We need the base that carries a rack post and the lift column beside it on a concrete slab. Datum: the post's axis at floor level, x toward the column, y to the rear.

- Post: 120 × 160 mm at (0, 0). Stiffeners reach from it to x = −200 and to y = −220.
- Column: 180 × 260 at (230, 20).
- A rubber stop pad, 160 × 110, lies at (230, −185).
- At its lowest, the carriage's outer wall comes down to 45 mm above the floor. Its outer face is at x = 350, from y = −315 to −80.

Worst load is 90 kN down, when the lift holds a full cassette out in front. The base must hold its place on the slab, and the fitters must be able to level the frame with it. Dry hall. Twenty a year.

One plate under both uprights keeps post and column in a fixed relation, so I make it 660 × 460 × 25 mm in S235. It reaches 40 mm past one stiffener and 30 past the other, which leaves room for their welds. Bedded on grout over its whole area, it puts an average of 90,000 / (660 × 460) = 0.3 MPa on the slab.

Four 22 mm holes take M20 floor anchors. The outer pair is at x = 375: a 37 mm washer there ends at 356, outside the carriage wall at 350.

Four M16 threads near the corners take jack screws for levelling. The 25 mm plate gives them one and a half diameters of thread. They only set the height: under the worst load their four tips would press on the slab with 90,000 / (4 × 201) = 112 MPa and crush it. So once the frame is level, the gap under the plate is filled with non-shrink grout. When that has set, the screws are backed off and the anchors tightened, and only then is the rack loaded.

The outline is laser-cut. The holes are narrower than the plate is thick, so they are drilled, and the jack-screw holes tapped. The plate is painted with the frame welded to it.

The part in FreeCAD (millimetres):

```python
"""Front foot, drawn about the middle of the plate, halfway up its thickness. That middle lies at (90, -20) from the post's axis."""

import FreeCAD as App
import Part
from FreeCAD import Vector

FOOT_T = 25
CLEAR = {4: 4.5, 6: 6.6, 8: 9, 10: 11, 12: 13.5, 16: 18, 20: 22}  # clearance holes
FRONT_FOOT = (660, 460)
FRONT_ANCHORS = [(x, y) for x in (-260, 285) for y in (-150, 150)]
JACK_SCREWS = [(x, y) for x in (-300, 300) for y in (-200, 200)]
size = FRONT_FOOT
t = FOOT_T
corner = 40
holes = [(CLEAR[20], FRONT_ANCHORS), (16, JACK_SCREWS)]

plate = Part.makeBox(size[0], size[1], t, Vector(-size[0] / 2, -size[1] / 2, -t / 2))
plate = plate.makeFillet(corner, [e for e in plate.Edges if abs(e.BoundBox.ZLength - t) < 0.01])
for d, places in holes:
    for x, y in places:
        plate = plate.cut(Part.makeCylinder(d / 2, 2 * t, Vector(x, y, -t)))

result = plate
Part.show(result)
```
